The cross carriage of a dispensing robot links four guide blocks on a beam to the vertical unit in front, past a fixed cover. Distances are ahead of the rear face of the beam's web, heights from its centreline, widths from the carriage's middle. The block tops lie 36 mm ahead, centred at widths ±24 and heights ±28, with M3 threads 15 × 20 apart. The cover fills 46 to 49 ahead, heights −46 to 34; a beam flange starts at height 43. The vertical unit seats 67 ahead between legs 78 apart, with M4 holes at widths −7 and 24 and 4 mm dowels at 7, all at heights −50.5 and 38.5. A belt clamp, also 36 ahead, has M3 threads at widths −1.5 and 7.5, height 3.5. Each end carries two M4-stud buffers, 10 mm across, against the columns. The unit loads the seat with 86 N acting 124 mm in front. Yearly need: 300.

The cover stands between the blocks and the vertical unit, so the carriage has to go round it: an 8 mm plate on the blocks, and two 7 mm arms that pass 1 mm above and 1 mm below the cover. The plate stays 2 mm behind it. A width of 77 mm fits between the unit's legs with 0.5 mm a side.

The overhung load pulls on the upper screws with 86 × 124 / 89 = 120 N, which two M4 threads 11.5 mm deep take easily. Two reamed dowel holes set the unit square.

The upper row of block screws lies right behind the upper arm. I cut four 7 mm notches through that arm so a driver reaches them. The arm's M4 and dowel holes sit in the material that remains.

I mill it from a 6061 block, because seats on both sides must be parallel. The buffers screw into the plate's ends, 8 mm above and below the centreline.

The model, in FreeCAD:

```python
"""X carriage. Its two arms pass over and under the beam's cover; the upper one is notched for the block screws. Two buffers on each end meet the columns. Drawn lying on its back: x is the width, y the height and z the distance ahead of the rear face of the beam's web."""

import FreeCAD as App
import Part
from FreeCAD import Vector

PITCH = {3: 0.5, 4: 0.7, 5: 0.8, 6: 1}
CLEAR = {3: 3.4, 4: 4.5, 5: 5.5, 6: 6.6}
SINK = {3: 6.2, 4: 7.5, 5: 9.5, 6: 11}
DOWEL_TIGHT = 3.98
BEAM_H = 92
DECK_OF_BLOCKS = 36
CARRIAGE_T = 8
BELT_PITCH = 3
CLAMP_SCREW_X = 4.5
CLAMP_SCREW_Y = 3.5
GUIDES = {  # miniature guides: rail width, height, waist, hole pitch; block top, width, gap, length, steel length, holes along and across, their depth
    15: dict(w=15, h=10, waist=12.6, pitch=40, top=16, bw=32, gap=4, bl=42.1, steel=26.7, bx=20, by=25, deep=4),
    12: dict(w=12, h=8, waist=10, pitch=25, top=13, bw=27, gap=3, bl=34.7, steel=21.7, bx=15, by=20, deep=3.5)}
X_CARRIAGE_L, X_ARMS, X_ARM_T, X_ARM_TOP, X_NOTCH = 77, (-50.5, 38.5), 7, 67, 7
X_ARM_SCREWS, X_ARM_DOWEL, X_DOWEL_IN = (-7, 24), 7, 6  # the screws lie on both sides of the Z belt, clear of the Z rail
X_BUFFERS = (-8, 8)  # across each end of the carriage's plate, between the guide blocks
AXES = {"X": dict(guide=12, rails=(-28, 28), blocks=24, clamp=BELT_PITCH)}
X = Vector(1, 0, 0)
Z = Vector(0, 0, 1)
SIDES = (-1, 1)


def grid(a, b):
    return [(i * a / 2, j * b / 2) for i in SIDES for j in SIDES]


def block(x, y, z):
    """A box between two values on each axis."""
    return Part.makeBox(x[1] - x[0], y[1] - y[0], z[1] - z[0], Vector(x[0], y[0], z[0]))


def drill(shape, places, d, depth):
    """Each place is a point and the direction out of the work."""
    return shape.cut([Part.makeCylinder(d / 2, depth, point, way * -1) for point, way in places])


def tap(shape, places, m, depth):
    """ISO metric thread in a blind hole, drilled three pitches deeper."""
    shape = drill(shape, places, m, depth)
    return drill(shape, places, m - PITCH[m], depth + 3 * PITCH[m])


def counterbore(shape, places, m, head, depth):
    shape = drill(shape, places, CLEAR[m], depth)
    return drill(shape, places, SINK[m], head)


def ream(shape, places, d, depth):
    """A blind reamed hole with its pilot."""
    shape = drill(shape, places, d, depth)
    return drill(shape, places, round(d - 0.2, 1), depth + 0.5)


def block_screws(axis):
    """From the carriage's middle."""
    a, g = AXES[axis], GUIDES[AXES[axis]["guide"]]
    return [(s * a["blocks"] + x, rail + y) for rail in a["rails"] for s in SIDES for x, y in grid(g["bx"], g["by"])]


def carriage_holes(shape, axis):
    top = DECK_OF_BLOCKS + CARRIAGE_T
    clamp_screws = [(AXES[axis]["clamp"] + s * CLAMP_SCREW_X, CLAMP_SCREW_Y) for s in SIDES]
    places = [(Vector(x, y, top), Z) for x, y in block_screws(axis) + clamp_screws]
    return counterbore(shape, places, 3, 3, CARRIAGE_T)


X_BUFFER_SEATS = [(Vector(s * X_CARRIAGE_L / 2, y, DECK_OF_BLOCKS + CARRIAGE_T / 2), X * s) for s in SIDES for y in X_BUFFERS]

half, top = X_CARRIAGE_L / 2, DECK_OF_BLOCKS + CARRIAGE_T
carriage = block((-half, half), (X_ARMS[0] - X_ARM_T / 2, X_ARMS[1] + X_ARM_T / 2), (DECK_OF_BLOCKS, top))
arms = [block((-half, half), (y - X_ARM_T / 2, y + X_ARM_T / 2), (top, X_ARM_TOP)) for y in X_ARMS]
carriage = carriage.multiFuse(arms).removeSplitter()
notches = [block((x - X_NOTCH / 2, x + X_NOTCH / 2), (0, BEAM_H), (top, X_ARM_TOP)) for x in {x for x, y in block_screws("X")}]
carriage = carriage.cut(notches).removeSplitter()
carriage = carriage_holes(carriage, "X")
carriage = tap(carriage, [(Vector(x, y, X_ARM_TOP), Z) for x in X_ARM_SCREWS for y in X_ARMS], 4, 11.5)
carriage = ream(carriage, [(Vector(X_ARM_DOWEL, y, X_ARM_TOP), Z) for y in X_ARMS], DOWEL_TIGHT, X_DOWEL_IN)
carriage = tap(carriage, X_BUFFER_SEATS, 4, 7.5)

result = carriage.removeSplitter()
Part.show(result)
```
